Design the outer half of a toy robot's right arm; 60,000 a year. The arm is one stiff piece from shoulder to wrist. This half holds the hand and the trim.

From the shoulder axis (x to the tail, y up): elbow at (−21.4, −24.7), wrist at (−40, −22.3). Heights are outwards from the seam with the inner half.

- Shoulder: a 9 mm washer and its screw go in from outside, through this half.
- Hand: a drum 16 mm across and 14 mm thick, centred on the seam, with a 5 mm bore. It must not turn. It has a 2.6 mm hole in its side at (−34.9, −22.8).
- A lower claw, hinged inside the hand, swings 30° about the wrist, gripped by a rubber ring of 4.5 mm bore. Its jaw is 11.6 mm thick, hangs out below the hand and swings back as far as x = −36.6.
- The inner half offers 2.3 × 8 mm screws at elbow and wrist.
- Trim: a disc on two ribbed pegs (2.68 mm, 2.84 mm over the ribs, 5.5 mm long), 8.4 mm each side of the shoulder on a line at 14° from x; one on two 2.54 mm pegs, 5 mm each side of the elbow at 45°; a cap with a ring of 2.7 to 3.7 mm radius at the wrist.

The hand may carry 10 g, 66 mm from the shoulder.

The wrist post sits on this half, so the hand can be threaded on before the arm is closed. It is an ABS shell with 1.6 mm walls, injection moulded and drawn outwards from the seam.

- **Wrist post:** 4.4 mm at its tip, with slight draft. It crosses the whole hand and ends 7.1 mm beyond the seam, where the screw from the inner half enters it. It is the claw's axle too.
- **Key:** a 2.5 mm pin reaches 1.4 mm into the hand's side, because the drum alone could spin on the post.
- **Cheek:** 7.1 mm from the seam, so the hand has 0.1 mm on this side.
- **Shoulder:** a 9.8 mm hole passes the washer and screw. The disc's pegs grip in two deep sockets beside it, since that disc has to come off again.
- **Elbow:** a screw post under a raised boss. The two shallow holes for its disc, and the ring groove at the wrist, are for trim that is glued.

The part in CadQuery (millimetres):

```python
"""Right arm outer.

The shoulder's axis is at x -7, y 149, and the seam at z = 0. The half is built outwards along +z and mirrored at the end, so the finished part's outside looks along -z.
"""

import math
import cadquery as cq

WALL, EDGE_R, DRAFT, PIN_DRAFT = 1.6, 0.8, 1.0, 0.6
GROOVE, GROOVE_DEEP = 0.7, 0.5  # panel lines
SNUG = 0.1
BEYOND = 40  # a height that is outside every half shell
PILOT_D, PILOT_FLOOR = 1.8, 1.3
POST_D, POST_L = 4.4, 8.5
WASHER_D = 9
SHOULDER, ELBOW, WRIST = (-7, 149), (-28.4, 124.3), (-47, 126.7)
SHOULDER_TRIM = 14
ELBOW_TRIM = 45
TRIM_PEG_D, TRIM_PEG_L, CAP_SPIGOT_R = 2.6, 1.6, (2.7, 3.7)
GRIP_L = 5
SHOULDER_PEGS = 8.4
ELBOW_PEGS = 5
SHOULDER_R, ARM_W, UPPER_ARM_W, ELBOW_R, ELBOW_W, ELBOW_BOSS_R, ELBOW_SEAT = 15.2, 9.5, 8, 11.4, 8.4, 8, 10.4
SHOULDER_LUGS, SHOULDER_NICKS = [(178, 7), (205, 3.4)], (155, 118)  # the way each points, and a lug's width
UPPER_ARM = [(-15, 155.2), (-35.5, 134), (-22, 119), (-3, 143.8)]
BICEPS = [([(-32.8, 134.6), (-26.6, 141)], 5, 7), ([(-26, 141.6), (-23.4, 144.4)], 4.2, 6.4)]  # line, width, half width across
BICEPS_STUD = [(-25.6, 136.2, 0.4), (-20.4, 139.6, 0.4), (-23.6, 140.2, 0.4)]
FOREARM = [(-24, 113.6, -24, 134, 7.6, 0.16), (-31, 113.2, -31, 135.4, 8.5, 0.14), (-38, 113.8, -37, 136.8, 8.9, 0.12), (-45.6, 113.8, -44, 138, 8.9, 0.1)]
FOREARM_LINE, ELBOW_NICKS = [(-45, 114.6), (-39.6, 119), (-34.6, 116.4), (-32.4, 115.2)], (262, 287)
CUP = [(-44.6, 144, 1.5), (-47.6, 134, 6), (-49.8, 121, 10), (-53.4, 112, 1.5), (-50, 110.4, 3), (-38, 117), (-35.6, 134)]
CUFF_SLOT = [(-60, 150), (-44, 150), (-44, 141.6), (-42.2, 138.6), (-42.2, 105), (-60, 105)]
CUP_W = 9.3
WRIST_R = 6
WRIST_SEAT = 10.5
HAND_R = 8
HAND_W = 7
HAND_KEY, HAND_KEY_D = (-41.9, 126.2), 2.5


def polar(centre, radius, angle):
    return centre[0] + radius * math.cos(math.radians(angle)), centre[1] + radius * math.sin(math.radians(angle))


def slope(angle):
    return math.tan(math.radians(angle))


def corners(shape, z, depth, least=0.0):
    """The outline's corners at height z, each edge moved in by depth: where each rounding starts, the sharp corner, and where it ends.
    Radii up to least are left off."""
    points = [cq.Vector(c[0], c[1], z) for c in shape]
    hand = math.copysign(1, sum(a.x * b.y - b.x * a.y for a, b in zip(points, points[1:] + points[:1])))
    ways = [(b - a).normalized() for a, b in zip(points, points[1:] + points[:1])]
    turns = [ways[k - 1].cross(way).z * hand for k, way in enumerate(ways)]
    moved = [p + (ways[k] - ways[k - 1]) * (depth / turns[k]) for k, p in enumerate(points)]
    lengths = [(b - a).Length for a, b in zip(moved, moved[1:] + moved[:1])]
    ring = []
    for k, p in enumerate(moved):
        radius, half = shape[k][2] if len(shape[k]) > 2 else EDGE_R, ways[k - 1].getAngle(ways[k]) / 2
        radius = max(radius - math.copysign(1, turns[k]) * depth, min(radius, 0.25)) if radius > least else 0
        reach = min(radius * math.tan(half), 0.48 * lengths[k - 1], 0.48 * lengths[k])
        ring.append((p - ways[k - 1] * reach, p, p + ways[k] * reach, half))
    return ring


def outline(ring):
    edges = []
    for (a, p, b, half), following in zip(ring, ring[1:] + ring[:1]):
        if a != b:
            middle = p + (a + b - p * 2).normalized() * ((a - p).Length * math.tan(half / 2))
            edges.append(cq.Edge.makeThreePointArc(a, middle, b))
        edges.append(cq.Edge.makeLine(b, following[0]))
    return cq.Wire.assembleEdges(edges)


def crown(knee, brim, top, steps=8):
    """The body that rounds over from the knee to the top, inside the sharp edge at the brim."""
    sections = []
    for step in range(steps + 1):
        sine, cosine = math.sin(math.pi / 2 * step / steps), math.cos(math.pi / 2 * step / steps)
        ring = []
        for low, edge, high in zip(knee, brim, top):
            a, p, b = [u * (1 - sine) + v * (sine + cosine - 1) + w * (1 - cosine) for u, v, w in zip(low[:3], edge[:3], high[:3])]
            ring.append((a, p, b, low[3]))
        sections.append(outline(ring))
    return cq.Solid.makeLoft(sections)


def pad(shape, high, bevel=None, wall=0.0, base=0.0, draft=DRAFT, rounded=False):
    """The outline raised from base to high with draft.
    bevel: (across, down) at the top edge; wall gives the room inside it."""

    def ring(z, extra=0.0):
        return corners(shape, z, wall + abs(z - base) * slope(draft) + extra, wall + 0.3 if wall > 0 else 0)

    foot = outline(ring(base))
    if bevel is None:
        return cq.Solid.makeLoft([foot, outline(ring(high - wall))], True)
    if rounded:
        knee, top = ring(high - bevel[1]), ring(high - wall, bevel[0] - wall)
        body = cq.Solid.makeLoft([foot, outline(knee)], True)
        return body.fuse(crown(knee, ring(high - wall), top), tol=1e-4)
    lean = math.atan2(bevel[0], bevel[1])
    knee = ring(high - bevel[1] - wall * math.tan(lean / 2))
    top = ring(high - wall, max(bevel[0] + wall * (math.tan(math.pi / 4 - lean / 2) - 1), 0))
    return cq.Solid.makeLoft([foot, outline(knee), outline(top)], True)


def limb(rows, wall=0.0):
    """A flowing half body through rows (x, y of one edge, x, y of the other, half width, roundness 0 to 0.3); wall gives the room inside it."""
    sections, last = [], len(rows) - 1
    for k, (xa, ya, xb, yb, high, roundness) in enumerate(rows):
        before, after = rows[max(k - 1, 0)], rows[min(k + 1, last)]
        a, b = cq.Vector(xa, ya, 0), cq.Vector(xb, yb, 0)
        run_a = cq.Vector(after[0] - before[0], after[1] - before[1], 0)
        run_b = cq.Vector(after[2] - before[2], after[3] - before[3], 0)
        across = (b - a).normalized()
        along = cq.Vector(across.y, -across.x, 0)
        along = along * math.copysign(1, along.dot(run_a + run_b))
        inward = (k == 0) - (k == last)
        a = a + (run_a * inward + across * run_a.Length) * (wall / run_a.dot(along))
        b = b + (run_b * inward - across * run_b.Length) * (wall / run_b.dot(along))
        rise = (after[4] - before[4]) * 2 / (run_a + run_b).dot(along)
        up = (cq.Vector(0, 0, 1) + along * (inward * slope(3 * DRAFT))) * ((high + inward * wall * rise - wall * math.hypot(1, rise)) * 16 / 15)
        lean, bulge = across * (up.z * slope(2 * DRAFT)), (b - a) * roundness
        arch = cq.Edge.makeBezier([a, a + up + lean, a + up + bulge + lean, b + up - bulge - lean, b + up - lean, b])
        sections.append(cq.Wire.assembleEdges([arch, cq.Edge.makeLine(b, a)]))
    return cq.Solid.makeLoft(sections)


def turned(at, profile):
    """A profile of (radius, z) turned about z."""
    return cq.Workplane("XZ").polyline(profile).close().revolve(360, (0, 0, 0), (0, 1, 0)).translate((*at, 0)).val()


def drum(at, radius, high, bevel=0.5, wall=0.0, base=0.0):
    """A round boss with draft and a bevel; wall gives the room inside it."""
    top, knee, shoulder = high - wall, high - bevel - 0.4 * wall, radius - wall - (high - base) * slope(DRAFT)
    edge = [(shoulder, knee), (shoulder - (top - knee), top)] if top > knee + 0.1 else [(shoulder, top)]
    return turned(at, [(0, base), (radius - wall, base), *edge, (0, top)])


def peg(at, d, tip, root, lead=0.0):
    """A post, or a core pin, of diameter d at its tip, with draft towards its root and a lead-in at the tip."""
    way, wide = math.copysign(1, root - tip), d / 2 + abs(root - tip) * slope(PIN_DRAFT)
    return turned(at, [(0, tip), *([(d / 2 - lead, tip), (d / 2, tip + way * lead)] if lead else [(d / 2, tip)]), (wide, root), (0, root)])


def bore(at, d, low, high):
    return cq.Solid.makeCylinder(d / 2, high - low, cq.Vector(*at, low))


def sharp(shape):
    return [(*c[:2], 0) for c in shape]


def rib(shape, tip, root):
    """A rib, or a blade of the mould, with the given outline at its tip and draft towards its root."""
    return pad(shape, root, base=tip, draft=-PIN_DRAFT)


def stroke(path, width=GROOVE):
    """The outline of a band along a line."""
    points = [cq.Vector(*p, 0) for p in path]
    ways = [(b - a).normalized() for a, b in zip(points, points[1:])]
    sides = [cq.Vector(-(u + v).y, (u + v).x, 0) * (width / 2 / (1 + u.dot(v))) for u, v in zip(ways[:1] + ways, ways + ways[-1:])]
    return [(p.x, p.y, 0) for p in [*(p + s for p, s in zip(points, sides)), *(p - s for p, s in zip(points[::-1], sides[::-1]))]]


def sunk(shape, skin, deep=GROOVE_DEEP, low=1.0):
    """A recess that follows a curved skin."""
    floor = skin.translate(cq.Vector(0, 0, -deep))
    blade = cq.Workplane("XY", origin=(0, 0, low)).polyline([c[:2] for c in shape]).close().extrude(BEYOND - low)
    return blade.val().cut(floor)


def pilot(at, mouth, end):
    """The hole in which a screw forms its thread, with a lead-in at its mouth."""
    way, taper = math.copysign(1, end - mouth), abs(end - mouth) * slope(PIN_DRAFT) / 2
    wide = PILOT_D / 2 + taper
    return turned(at, [(0, mouth - way), (wide + 0.3, mouth - way), (wide + 0.3, mouth), (wide, mouth + 0.3 * way), (PILOT_D / 2 - taper, end), (0, end)])


def peg_sockets(places, seat):
    return [peg(at, 2 * TRIM_PEG_D, seat - GRIP_L, BEYOND) for at in places]


def grip_holes(places, seat):
    return [peg(at, TRIM_PEG_D - 0.02, seat - GRIP_L - 1.2, seat + 3) for at in places]


def trim_holes(places, seat):
    return [bore(at, TRIM_PEG_D + 0.04, seat - TRIM_PEG_L - 1.2, seat + 3) for at in places]


def beside(at, apart, angle):
    return [polar(at, apart, angle), polar(at, apart, angle + 180)]


def arm_form(wall):
    solids = [drum(SHOULDER, SHOULDER_R, ARM_W, 2.2, wall), pad(UPPER_ARM, UPPER_ARM_W, (2.4, 2.4), wall),
              drum(ELBOW, ELBOW_R, ELBOW_W, 3.4, wall), drum(ELBOW, ELBOW_BOSS_R, ELBOW_SEAT, 0.3, wall), limb(FOREARM, wall), pad(CUP, CUP_W, (2, 2), wall, rounded=True)]
    if not wall:
        solids.append(drum(WRIST, WRIST_R, WRIST_SEAT))
    return solids[0].fuse(*solids[1:]).clean()


def arm_skin():
    """With lugs and nicks round the shoulder, the biceps' blocks, a line on the forearm and nicks under the elbow."""

    def radial(centre, radius, angle, start, end):
        return [polar(centre, radius + r, angle) for r in (start, end)]

    skin = arm_form(0)
    raised = [pad(stroke(radial(SHOULDER, SHOULDER_R, angle, -2.2, 0.9), width), 6.6, (0.6, 0.6)) for angle, width in SHOULDER_LUGS]
    raised += [pad(stroke(path, width), high, (0.8, 0.8)) for path, width, high in BICEPS]
    raised.append(pad(BICEPS_STUD, UPPER_ARM_W + 0.8, (0.4, 0.4), base=5))
    lowered = [rib(stroke(radial(SHOULDER, SHOULDER_R, angle, -0.6, 2)), -1, 14) for angle in SHOULDER_NICKS]
    lowered.append(sunk(stroke(FOREARM_LINE), skin, low=5))
    lowered += [rib(stroke(radial(ELBOW, ELBOW_R, angle, -0.6, 2)), -1, 14) for angle in ELBOW_NICKS]
    return skin.fuse(*raised).cut(*lowered).clean()


cheek, pegs = HAND_W + SNUG, beside(SHOULDER, SHOULDER_PEGS, SHOULDER_TRIM)
post_tip = ELBOW_SEAT - POST_L  # height over the seam at which the elbow's screw post ends

# the half shell: its skin less its room, with the columns left standing in the room
columns = [peg(ELBOW, POST_D, post_tip, BEYOND, 0.3), *peg_sockets(pegs, ARM_W)]
room = arm_form(WALL).cut(*columns)

arm = (
    cq.Workplane(obj=arm_skin())
    .cut(room)
    # the hand, and the lower claw's sweep
    .cut(rib(sharp(CUFF_SLOT), cheek, -1))
    .cut(peg(WRIST, 2 * (HAND_R + SNUG), cheek, -1))
    .union(peg(HAND_KEY, HAND_KEY_D, HAND_W - 1.4, ARM_W - 1, 0.3))
    .union(peg(WRIST, POST_D, -cheek, ELBOW_SEAT - 0.5, 0.3))
)

# the screws' holes, the way to the shoulder's screw, and the seats of the trim
holes = [pilot(ELBOW, post_tip, ELBOW_SEAT - PILOT_FLOOR), pilot(WRIST, -cheek, 4), peg(WRIST, 2, 5.4, 15), bore(SHOULDER, WASHER_D + 0.8, 5, 15),
         *grip_holes(pegs, ARM_W), *trim_holes(beside(ELBOW, ELBOW_PEGS, ELBOW_TRIM), ELBOW_SEAT)]
for hole in holes:
    arm = arm.cut(hole)

cap_groove = (
    cq.Workplane("XY", origin=(*WRIST, WRIST_SEAT - 0.85))
    .circle(CAP_SPIGOT_R[1] + 0.05)
    .circle(CAP_SPIGOT_R[0] - 0.05)
    .extrude(15 - (WRIST_SEAT - 0.85))
)
arm = arm.cut(cap_groove)

result = arm.mirror("XY")
```
